Each wheel of a small robot hangs on a gear motor, which is bolted to an upright. This plate backs that upright and sets the axle's line. Datum: the point of the floor plate's upper face below the axle.

- Floor plate: 2 mm thick, slots 10.5 × 2.5 mm, 18 mm ahead of and behind the datum.
- Axle: 20 mm up. A 5.4 mm shaft end passes through, turning.
- Motor screws: two M3, 17.5 mm apart, 20.6 mm behind the axle, the whole pattern tilted 12° with its rear up.
- Upright: 40 mm high, on the inner face. Two cross ribs, 2 mm thick, drop 6 mm into both from above, 9 mm ahead of and behind the axle.
- Loads: 20 N upward at the wheel, 36 mm outboard, and 0.08 N·m of motor torque.
- Two a year, dry use.

The wheel's lever makes 20 × 36 = 720 N·mm, which tries to tip the plate inward at its top. The ribs stop that, so the plate is as high as the upright, 40 mm, and has two notches 2.5 mm wide and 6 mm deep for their ends. It is 2 mm card; doubled with the upright, it also spreads the screws' clamping.

Position matters more than strength. Two tongues, 10 mm wide and 36 mm apart, stand in the floor's slots and set the axle's line before any glue. A folded piece would carry its bending error into that line, so this one is laser-cut flat, with tongues and motor holes in the same cut.

The shaft gets an 8 mm hole, 1.3 mm clear all round, and the screws 3.4 mm holes. A length of 56 mm leaves about 4 mm of card beyond the lower screw's hole. Both sides use the same piece.

The part in build123d (millimetres):

```python
"""Motor plate, drawn flat: the origin is the datum, x points to the rear and y up. The deck is the floor plate, and the cradle is the piece with the upright."""

from build123d import *

DECK_CARD = 2
PLATE_CARD = 2
M3_HOLE = 3.4
TONGUE, TONGUE_LEAD, SLOT_PLAY = 10, 0.8, 0.5  # what stands on the deck is located by tongues in its slots, and glue fills the play
DECK_Z = 10.5
DECK_TOP = DECK_Z + DECK_CARD
WHEEL_D = 65
AXLE_Z = WHEEL_D / 2
FIXING_Y, FIXING_PITCH = 20.6, 17.5  # the gear motor's two M3 holes, from its shaft
CRADLE_HEIGHT = 40
CRADLE_SHAFT_HOLE = 8
MOTOR_TILT = 12  # motor end up, so that a spanner fits the lower nut
MOTOR_PLATE_LENGTH, PLATE_TONGUE_PITCH = 56, 36  # the plates' tongues set the line of the axle
RIB_Y = 9
RIB_EAR = 6  # each end of a rib drops this deep into a notch of the cradle and its plate


def tongue():
    """It hangs from y = 0 through the deck, with a lead-in at each corner."""
    with BuildSketch() as outline:
        Rectangle(TONGUE, DECK_CARD, align=(Align.CENTER, Align.MAX))
        chamfer(outline.vertices().group_by(Axis.Y)[0], TONGUE_LEAD)
    return outline.sketch


def upright_cuts():
    """Holes for the shaft's inner end and the two screws, and notches for the ribs' ears, above the deck."""
    with BuildSketch() as cuts:
        with Locations(Pos(Y=AXLE_Z - DECK_TOP) * Rot(Z=MOTOR_TILT)):
            Circle(CRADLE_SHAFT_HOLE / 2)
            with Locations((FIXING_Y, FIXING_PITCH / 2), (FIXING_Y, -FIXING_PITCH / 2)):
                Circle(M3_HOLE / 2)
        with Locations((RIB_Y, CRADLE_HEIGHT), (-RIB_Y, CRADLE_HEIGHT)):
            Rectangle(PLATE_CARD + SLOT_PLAY, 2 * RIB_EAR)
    return cuts.sketch


with BuildPart() as part:
    with BuildSketch():
        Rectangle(MOTOR_PLATE_LENGTH, CRADLE_HEIGHT, align=(Align.CENTER, Align.MIN))
        with GridLocations(PLATE_TONGUE_PITCH, 0, 2, 1):
            add(tongue())
        add(upright_cuts(), mode=Mode.SUBTRACT)
    extrude(amount=PLATE_CARD)

result = part.part
```
